Upper body of an outdoor drone: it shelters the electronics and holds two battery packs. 50 a year, -20 to 50 °C, rain. Datum in mm: centreline, nose toward -y, z 0 at the arm axes.
- Belly below, seam at z 0, outline (±34,-131), (±62,-100), (±65,-60), (±65,100), (±40,120). Deck above, seam at z 128, eight 2.9 tapping screws at (±55,-72), (±56,-8), (±56,56), (±46,102); its 9×44 vents at (±44,53) let rain in.
- Frame top at z 16, M3 at (±73.5,-122.6), (±62.2,-124.4), (±69,-112.2), (±64.2,116.9).
- Arm roots ⌀31, axes through (±92.7,-133.3) 29° forward, (±82.7,128.9) 33° back; ⌀32.8 O-rings 13.8 inboard.
- Packs 54×91×166, 1.35 kg, from behind; inner front lower corners (±19,-46,18.6), grooves 4.5×2.5 x ±45, connectors 24×12 at (±40,-48,64).
- Turn latch at (0,120,64).
- Fan air enters ahead of the packs.
- Cameras ⌀9 at (±50,-123,116), (±65,-34,120), (±65,87,120), (±27,120,120); ⌀19 at (-11,-131,112). Rangers 24×10 at (17,-131,111), (±65,12,120), (0,120,120).
- Nose bracket, M3 at (±22,-131,12).
- Leg sockets ⌀30 under the frame, axes through (±66,0,8), leaning 25° outward.
- Camera bracket inside the nose, 2.2 tapping screws square to the chamfers, heads at (±40.4,-117.9,52), (±57.3,-102.2,110).

Two open bays, angled fairings and thirteen sensor windows would need a mould with many slides, which 50 a year can't pay for. Powder-printed PA12 makes it in one piece, with 1.6 mm walls.

The bay floors are 2.5 mm thick and lie on the frame, so the packs' weight goes straight into metal. Rails 4 mm wide and 2.5 mm high guide each pack at top and bottom, and blocks at the front stop it 2 mm short of the wall.

The fairings end in 3.6 mm walls bored to 32 mm, wide enough for the roots' O-rings to seal in. At the deck's seam a 1 mm lip stands 4.5 mm high to carry a foam strip. Under each deck vent is a gutter with a spout through the side, so rain doesn't reach the boards. Air enters through five 28 × 3.5 mm slots in a scoop ahead of each pack.

The part in FreeCAD (millimetres):

```python
"""Main shell."""

import math
import FreeCAD as App
import Part
from FreeCAD import Vector

FRONT_MOTOR, REAR_MOTOR = (370, -287), (320, 283)
FRONT_SWEEP, REAR_SWEEP = -29, 33             # heading of the left arms
FRONT_ARM, REAR_ARM = 317, 283                # hinge to motor
WALL, PLAY = 1.6, 0.4                         # play: of what goes into a printed hole
PLAN = [(34, -131), (62, -100), (65, -60), (65, 100), (40, 120)]     # half outline, nose to tail
NOSE_Y, TAIL_Y, SIDE_X, PLAN_R = PLAN[0][1], PLAN[-1][1], PLAN[2][0], 9
SEAM_Z = 128
BAY_X, BAY_Y, BAY_FLOOR, BAY_ROOF = 18.5, -48, 18.5, 110
STUB_W, STUB_FROM, STUB_TO = 38, -62, -12     # fairings over the hinge roots, along each arm
STUB_BLEND = [(-36, 0), (-42, 1), (-46, 4), (-50, 9), (STUB_FROM, 9)]      # the front ones rise into the nose: along the arm, higher
REAR_BLEND = [(-20, 0), (-30, 1), (-38, 3.5), (-44, 8)]              # the rear ones and the legs' flare into the hull's side: along the arm or leg, wider
LEG_BLEND = [(-30, 0), (-20, 1.5), (-12, 5), (-6, 11)]
CHEEK_Z, CHEEK_DEPTH, CHEEK_SLANT = (28, 100), 4, 14                 # hollows in the nose's chamfers
CHEEK_SCREWS = [(10, 52), (37, 110)]          # along the chamfer, high
EYE_X = 50
EYE_Y = -123
EYE_Z = 116
PILOT_AT, NOSE_RANGER_AT = (-11, 112), (17, 111)
BAND_Z, SIDE_CAMERAS_Y, SIDE_RANGER_Y = 120, (-34, 87), 12           # side and tail sensors
PAIR_X = 27
VENT_X, VENT_Y, VENT_SIZE = 44, 53, (9, 44)
GUTTER_X = (32.5, 53)
GUTTER_TOP = 122
SPOUT_Y = 46
THIN = 1.2
TAPE, TAPE_GAP = (2, 4), 1.4                  # a foam strip round the deck's lip, squeezed by 30%
STUB_WALL = 3.6
INTAKE_X, INTAKE_W, INTAKE_Z = 38, 28, (80, 85, 90, 95, 100)         # air slots in a scoop ahead of each battery
SCOOP_X, SCOOP_Y, SCOOP_Z, INTAKE_SLOT = (21, 63), BAY_Y - 5, (77, 106), 3.5
DECK_SCREWS = [(s * x, y) for x, y in ((55, -72), (56, -8), (56, 56), (46, 102)) for s in (1, -1)]
STUB_SCREW_Z = BAY_FLOOR - 0.4
RAIL_X, RAIL_W, RAIL_H, RAIL_TO = 45, 4, 2.5, 96                     # battery guides
BATTERY_H = 91
BATTERY_Y = (-46, 120)
BATTERY_Z = BAY_FLOOR + 0.1 + BATTERY_H / 2   # the packs are alike, and turn about this height from one bay to the other
CONTACT_X = 40
CONTACT = (24, 12)
CONTACT_BACK = 10
CONTACT_SCREWS = [(s * 17, 0) for s in (1, -1)]
LATCH_Z = 64
LATCH_PLUNGER = (6, 7, 5, 1.5)
LATCH_R = 11.5
LATCH_PEG = (3.5, 2.5)
LATCH_BALL_AT = 90
LATCH_PEG_AT = 270
FRAME_Z = 8
FRAME_T = 8
FRAME_TOP = FRAME_Z + FRAME_T
FRONT_STUB_SCREWS, REAR_STUB_SCREWS = [(-22, 0), (-31, -7), (-31, 7)], [(-22, 0)]
ROOT_D = 31
LEG_LEAN = 25
LEG_X = 66
SOCKET_D = 30
COLLAR_Z = (-64, -44)
BRACKET_X = 22
BRACKET_Z = 12
X, Y, Z = Vector(1, 0, 0), Vector(0, 1, 0), Vector(0, 0, 1)
SUNK_D = 6.76                                 # ISO 10642 M3
sin, cos = (lambda a, f=f: f(math.radians(a)) for f in (math.sin, math.cos))


def spot(at, axis=Z, angle=0):
    return App.Placement(Vector(*at), App.Rotation(axis, angle))


def frame(at, x, z):
    return App.Placement(Vector(*at), App.Rotation(x, z.cross(x), z, "ZXY"))


def point(place, x=0, y=0, z=0):
    return place.multVec(Vector(x, y, z))


def heading(place, way=Z):
    return place.Rotation.multVec(way)


def rod(at, way, d, length):
    return Part.makeCylinder(d / 2, length, Vector(*at), way)


def slab(x, y, z):
    (x0, x1), (y0, y1), (z0, z1) = sorted(x), sorted(y), sorted(z)
    return Part.makeBox(x1 - x0, y1 - y0, z1 - z0, Vector(x0, y0, z0))


def countersunk(spots, z, depth, d=3.4):
    """Holes for ISO 10642 M3, driven downward."""
    sink = (SUNK_D - d) / 2
    holes = []
    for v in spots:
        holes.append(Part.makeCylinder(d / 2, depth - sink, Vector(v.x, v.y, z - depth)))
        holes.append(Part.makeCone(d / 2, SUNK_D / 2, sink, Vector(v.x, v.y, z - sink)))
        holes.append(Part.makeCylinder(SUNK_D / 2, 0.5, Vector(v.x, v.y, z)))
    return holes


def both(size):
    return -size / 2, size / 2


def rounded_polygon(points, r, z=0, inset=0):
    """A closed wire with its corners rounded by r, then moved inward."""
    points = [Vector(x, y, z) for x, y in points]
    arcs = []
    for before, corner, after in zip(points[-1:] + points[:-1], points, points[1:] + points[:1]):
        u, v = (before - corner).normalize(), (after - corner).normalize()
        half = u.getAngle(v) / 2
        middle = (u + v).normalize()
        centre = corner + middle * (r / math.sin(half))
        reach = r / math.tan(half)
        arcs.append([centre + (q - centre) * (1 - inset / r)
                     for q in (corner + u * reach, centre - middle * r, corner + v * reach)])
    edges = []
    for arc, following in zip(arcs, arcs[1:] + arcs[:1]):
        edges += [Part.Arc(*arc).toShape(), Part.LineSegment(arc[2], following[0]).toShape()]
    return Part.Wire(edges)


def rounded(x, y, r, z=0):
    return rounded_polygon([(x[0], y[0]), (x[1], y[0]), (x[1], y[1]), (x[0], y[1])], r, z)


def prism(wire, length, place=App.Placement()):
    return Part.Face(wire).extrude(Z * length).transformed(place.toMatrix())


def loft(wires, place):
    return Part.makeLoft(wires, True, True).transformed(place.toMatrix())


def polar(r, angle, z=0):
    return Vector(r * cos(angle), r * sin(angle), z)


SIDES = (1, -1)
YZ = frame((0, 0, 0), Y, X)
ARMS_ON_HULL = [spot((s * x, y, 0), Z, 90 + s * (sweep - 90)) * spot((-length, 0, 0))
                for (x, y), sweep, length in ((FRONT_MOTOR, FRONT_SWEEP, FRONT_ARM), (REAR_MOTOR, REAR_SWEEP, REAR_ARM)) for s in SIDES]
STUB_SCREWS = [point(a, u, v) for k, a in enumerate(ARMS_ON_HULL) for u, v in (FRONT_STUB_SCREWS if k < 2 else REAR_STUB_SCREWS)]
LEG_SEATS = [spot((0, 0, 0), Z, 90 - 90 * s) * spot((LEG_X, 0, FRAME_Z)) for s in SIDES]
CHEEK_TURN = math.degrees(math.atan2(PLAN[1][1] - PLAN[0][1], PLAN[1][0] - PLAN[0][0]))
CHEEKS = [frame((s * PLAN[0][0], NOSE_Y, 0), Vector(s * cos(CHEEK_TURN), sin(CHEEK_TURN), 0), Vector(s * sin(CHEEK_TURN), -cos(CHEEK_TURN), 0)) for s in SIDES]
CHEEK_SEATS = [c * spot((t + CHEEK_DEPTH * (z < CHEEK_Z[1]), s * z, -2 - CHEEK_DEPTH / 2 * (z < CHEEK_Z[1]))) for c, s in zip(CHEEKS, SIDES) for t, z in CHEEK_SCREWS]


def on_wall(at, out, along):
    """A seat on a wall, its z pointing out: on the inside for sensors, on the outside for connectors and latch."""
    return frame(at, along, out)


SHELL_CAMERAS = ([on_wall((s * EYE_X, EYE_Y + WALL, EYE_Z), -Y, X) for s in SIDES]
                 + [on_wall((s * (SIDE_X - WALL), y, BAND_Z), X * s, Y) for s in SIDES for y in SIDE_CAMERAS_Y]
                 + [on_wall((s * PAIR_X, TAIL_Y - WALL, BAND_Z), Y, X) for s in SIDES])
SHELL_RANGERS = [on_wall((NOSE_RANGER_AT[0], NOSE_Y + WALL, NOSE_RANGER_AT[1]), -Y, Z),
                 *[on_wall((s * (SIDE_X - WALL), SIDE_RANGER_Y, BAND_Z), X * s, Y) for s in SIDES], on_wall((0, TAIL_Y - WALL, BAND_Z), Y, X)]
PILOT = on_wall((PILOT_AT[0], NOSE_Y + WALL, PILOT_AT[1]), -Y, X)
BAYS = [spot((0, 0, BATTERY_Z), Y, a) for a in (0, 180)]
CONTACT_IN_BAY = on_wall((CONTACT_X, BAY_Y, 0), Y, X)
BATTERY_CONTACTS = [bay * CONTACT_IN_BAY for bay in BAYS]
LATCH_ON_HULL = on_wall((0, TAIL_Y, LATCH_Z), Y, X)


def plan(z, inset=0):
    return rounded_polygon(PLAN + [(-x, y) for x, y in PLAN[::-1]], PLAN_R, z, inset)


def stub_section(u, room):
    return rounded(both(STUB_W - 2 * WALL * room), (WALL * room - BAY_FLOOR, FRAME_TOP if room else BAY_FLOOR), 4 if room else 7, u)


def stub_blend():
    return [rounded(both(STUB_W - 1), (2, BAY_FLOOR - 0.2 + rise), 6.5, u) for u, rise in STUB_BLEND]


def rear_blend(side):
    return [rounded(sorted((0, -side * (STUB_W / 2 - 0.5 + more))), (-14, BAY_FLOOR - 0.5), 6.5, u) for u, more in REAR_BLEND + [(STUB_FROM, REAR_BLEND[-1][1])]]


def cheek(side, depth, grow):
    """Three outlines of the hollow in a chamfer of the nose: its floor, its rim, and beyond. Its top rises toward the side."""
    outlines = []
    for z, more in ((-CHEEK_DEPTH, grow), (1, 6 + grow), (9, 6.5 + grow)):
        low, high = CHEEK_Z[0] + 5 - more, CHEEK_Z[1] - 5 + more
        corners = [(t, side * h) for t, h in ((12 - more, low), (62, low), (62, high + CHEEK_SLANT / 2), (12 - more, high - CHEEK_SLANT))][::side]
        outlines.append(rounded_polygon(corners, 5 + more, z - depth))
    return outlines


def hull_form(room):
    """The hull as one solid with the fairings of arms and legs, or the room inside them."""
    w = WALL * room
    form = prism(plan(-2, w), SEAM_Z + room + 2)
    for place, side in zip(CHEEKS, SIDES):
        form = form.cut(loft(cheek(side, w, w / 2), place))
    fairings = [prism(stub_section(STUB_FROM, room), STUB_TO - STUB_FROM - STUB_WALL * room, arm * YZ) for arm in ARMS_ON_HULL]
    if not room:
        fairings += [loft(stub_blend(), arm * YZ) for arm in ARMS_ON_HULL[:2]]
        fairings += [loft(rear_blend(s), arm * YZ) for arm, s in zip(ARMS_ON_HULL[2:], SIDES)]
    for seat in LEG_SEATS:
        leg = seat * spot((0, 0, 0), Y, -LEG_LEAN)
        fairings.append(rod(point(leg, z=19), heading(leg, -Z), SOCKET_D + 0.5 + 2 * (WALL - w), 19 - COLLAR_Z[1] - 1.5 + 3 * room))
        if not room:
            fairings.append(loft([rounded(both(SOCKET_D - 8), both(SOCKET_D + 2 * more), 10, z) for z, more in LEG_BLEND + [(8, LEG_BLEND[-1][1])]], leg))
    for fairing in fairings:
        form = form.fuse(fairing)
    form = form.removeSplitter()
    for s in SIDES:
        form = form.cut(slab((s * (BAY_X - w), s * 120), (BAY_Y - w, 170), (FRAME_TOP if room else BAY_FLOOR, BAY_ROOF + w)))
        form = form.cut(slab((s * (SCOOP_X[0] - w), s * (120 if room else SCOOP_X[1])), (SCOOP_Y - w, BAY_Y + 1), (SCOOP_Z[0] - 3 * room, BAY_ROOF + w if room else SCOOP_Z[1])))
    return form


def sensor_ports(cameras, rangers):
    return ([rod(point(place), heading(place), 9 + PLAY, 4) for place in cameras]
            + [prism(rounded(both(24 + PLAY), both(10 + PLAY), 5), 4, place) for place in rangers])


def root_openings():
    return [rod(point(arm, STUB_TO - STUB_WALL - 1.4), heading(arm, X), ROOT_D + 1, STUB_WALL + 2) for arm in ARMS_ON_HULL]


eyes, cheek_screws = SHELL_CAMERAS[:2], [(point(place, z=2.5), heading(place, -Z)) for place in CHEEK_SEATS]
feet = [BAY_ROOF + 1 if y > BAY_Y else SEAM_Z - 10 for _, y in DECK_SCREWS]
detent, peg = (point(LATCH_ON_HULL, *polar(LATCH_R, a)) for a in (LATCH_BALL_AT, LATCH_PEG_AT))
contact_screws, roof = [point(place, x, y) for place in BATTERY_CONTACTS for x, y in CONTACT_SCREWS], BAY_ROOF + WALL

lip = prism(plan(SEAM_Z - THIN, WALL - 0.5), THIN)
lip = lip.fuse(prism(plan(SEAM_Z, WALL + TAPE_GAP), TAPE[1] + 0.5))
lip = lip.cut(prism(plan(SEAM_Z - THIN, WALL + TAPE_GAP + 1), TAPE[1] + 0.5 + THIN))

shell = hull_form(False)
shell = shell.multiFuse([rod(point(place, z=WALL), Y, 19, 20) for place in eyes])
shell = shell.cut(hull_form(True))
shell = shell.cut(slab(both(400), both(400), (-200, 0)))
shell = shell.cut(root_openings())

# bezels, screw bosses, and the guides and stops of the batteries
shell = shell.fuse(prism(rounded(both(29), both(14), 6.9, WALL), 1, SHELL_RANGERS[0]))
shell = shell.multiFuse(
    [rod(point(PILOT, z=WALL), -Y, 27, 2), rod((0, TAIL_Y, LATCH_Z), -Y, 11, 9), rod(detent, -Y, 11, 9), rod(peg, Y, *LATCH_PEG)]
    + [rod(at, way, 8, 2.5 + WALL + 0.2) for at, way in cheek_screws]
    + [rod((x, y, foot), Z, 7, SEAM_Z - foot) for (x, y), foot in zip(DECK_SCREWS, feet)]
    + [slab((s * (RAIL_X - RAIL_W / 2), s * (RAIL_X + RAIL_W / 2)), (BAY_Y, RAIL_TO), (z, z + RAIL_H)) for s in SIDES for z in (BAY_FLOOR, BAY_ROOF - RAIL_H)]
    + [slab((s * (RAIL_X - 12), s * (RAIL_X + 8)), (BAY_Y, BATTERY_Y[0]), (z, z + 6)) for s in SIDES for z in (BAY_FLOOR, BAY_ROOF - 6)])
shell = shell.multiFuse([slab(both(2 * BAY_X - 1), (TAIL_Y - depth, TAIL_Y - 1), (LATCH_Z - h, LATCH_Z + h)) for depth, h in ((4, 22), (12, 1.5))])
shell = shell.multiFuse([slab((x, math.copysign(min(abs(x) + 11, SIDE_X - 2), x)), (y - 1, y + 1), (foot, SEAM_Z)) for (x, y), foot in zip(DECK_SCREWS, feet)])
shell = shell.multiFuse(
    [lip] + [rod(at, -Y, 7, 9) for at in contact_screws]
    + [slab((s * (BAY_X - 1), s * (SIDE_X - 1)), (BAY_Y - 6, BAY_Y - 1), (BATTERY_Z - 1, BATTERY_Z + 1)) for s in SIDES])
shell = shell.removeSplitter()

# a gutter under each vent, with a spout through the side
for s in SIDES:
    along, across = (VENT_Y - VENT_SIZE[1] / 2 - 4, VENT_Y + VENT_SIZE[1] / 2 + 4), [s * x for x in GUTTER_X]
    shell = shell.fuse(slab(across, along, (roof - 1, GUTTER_TOP)))
    shell = shell.fuse(slab((across[1] - s, s * (SIDE_X - 1)), (SPOUT_Y - 3 - THIN, SPOUT_Y + 3 + THIN), (roof - 1, roof + 2 + THIN)))
    shell = shell.cut(slab((across[0] + s * THIN, across[1] - s * THIN), (along[0] + THIN, along[1] - THIN), (roof, GUTTER_TOP)))
    shell = shell.cut(slab((s * VENT_X, s * (SIDE_X + 1)), (SPOUT_Y - 3, SPOUT_Y + 3), (roof, roof + 2)))

# windows and holes
shell = shell.cut(
    [rod(point(place), Y, 14, 30) for place in eyes]
    + [rod(point(PILOT), -Y, 19 + PLAY, 5), rod((0, TAIL_Y, LATCH_Z), -Y, 5, 10), rod(detent, -Y, LATCH_PLUNGER[0] + 0.2, LATCH_PLUNGER[1] + 0.1)]
    + [rod(at, way, 4.8, 2.5) for at, way in cheek_screws]
    + [slab(both(CONTACT[0] + PLAY), both(CONTACT[1] + PLAY), (-CONTACT_BACK, 0)).transformed(place.toMatrix()) for place in BATTERY_CONTACTS]
    + [rod(at, -Y, 2.3, 9) for at in contact_screws]
    + [slab((s * INTAKE_X - INTAKE_W / 2, s * INTAKE_X + INTAKE_W / 2), (SCOOP_Y - 3, SCOOP_Y + 1), (z, z + INTAKE_SLOT)) for s in SIDES for z in INTAKE_Z])
shell = shell.cut(
    [rod(at, way, 2.4, 5) for at, way in cheek_screws]
    + [rod((x, y, SEAM_Z), -Z, 2.3, 8) for x, y in DECK_SCREWS]
    + [rod((s * BRACKET_X, NOSE_Y, BRACKET_Z), Y, 3.4, 3) for s in SIDES])
shell = shell.cut(sensor_ports(SHELL_CAMERAS, SHELL_RANGERS))
shell = shell.cut(countersunk(STUB_SCREWS, STUB_SCREW_Z, 3, 3.8))

result = shell.removeSplitter()
Part.show(result)
```
